Process gas enters a vacuum chamber through a 5 mm bore in its flat 304 stainless roof. Left alone, it would blow as a jet at the parts below. A deflector is needed.

- Datum: the bore's axis at the roof's inner face.
- Turn up to 1 L/min of gas, measured at atmospheric pressure, sideways towards the front and back of the chamber, without throttling it.
- A live electrode lies parallel to the roof, 24 mm below it. Keep at least 12 mm away from it.
- A temperature probe 4 mm across passes down 48 mm to the right and 15 mm behind the axis. Keep clear of it.
- It sees oxygen plasma and vacuum, and must have no pockets that trap gas.
- It stays in place for the chamber's life, and is electropolished with it.
- Yearly need: 200.

A plate under the bore stops the jet, and two legs can hold it. That makes a plain channel of 304, the roof's own metal, laser-cut from 1.5 mm sheet and folded twice.

The legs end in bare edges that are welded straight to the roof. Feet turned outward would be easier to fix, but each would lie flat on the roof and trap gas beneath it.

The channel is 9 mm high, so 15 mm remains to the live electrode. It is 60 mm wide, and its side stops 16 mm short of the probe. Along the chamber it is 40 mm long, with both ends open. Each end offers about 57 × 7.5 = 427 mm², over twenty times the bore's 20 mm², so the gas slows down and is not throttled.

The model, in build123d:

```python
"""Gas baffle, drawn upside down: the origin is the bore's axis at the roof's inner face, and z points down into the chamber."""

from build123d import *

BAFFLE_W, BAFFLE_D, BAFFLE_H, BAFFLE_T = 60, 40, 9, 1.5


def plane_at(start, end, axis):
    low, high = sorted((start, end))
    return {"X": Plane.YZ.offset(low), "Y": Plane.XZ.offset(-high), "Z": Plane.XY.offset(low)}[axis]


def along(sketch, start, end, axis="Z", mode=Mode.ADD):
    plane = plane_at(start, end, axis)
    extrude(plane * sketch, amount=abs(end - start), dir=plane.z_dir, mode=mode)


def folded(line, t, start, end, axis):
    """Sheet of thickness t along a middle line with square turns, bent to an inside radius of t."""
    points = [Vector(p) for p in line]
    normals = [(b - a).normalized().rotate(Axis.Z, 90) for a, b in zip(points, points[1:])]
    shifts = [normals[0], *(a + b for a, b in zip(normals, normals[1:])), normals[-1]]
    left, right = ([p + s * side * t / 2 for p, s in zip(points, shifts)] for side in (1, -1))
    with BuildSketch() as section:
        Polygon(*right, *left[::-1], align=None)
        for k in range(1, len(points) - 1):
            inside, outside = (left, right) if normals[k - 1].cross(normals[k]).Z > 0 else (right, left)
            fillet(section.vertices().sort_by_distance(inside[k])[0], t)
            fillet(section.vertices().sort_by_distance(outside[k])[0], 2 * t)
    along(section.sketch, start, end, axis)


side, top = (BAFFLE_W - BAFFLE_T) / 2, BAFFLE_H - BAFFLE_T / 2
with BuildPart() as part:
    folded([(-side, 0), (-side, top), (side, top), (side, 0)], BAFFLE_T, -BAFFLE_D / 2, BAFFLE_D / 2, "Y")

result = part.part
```
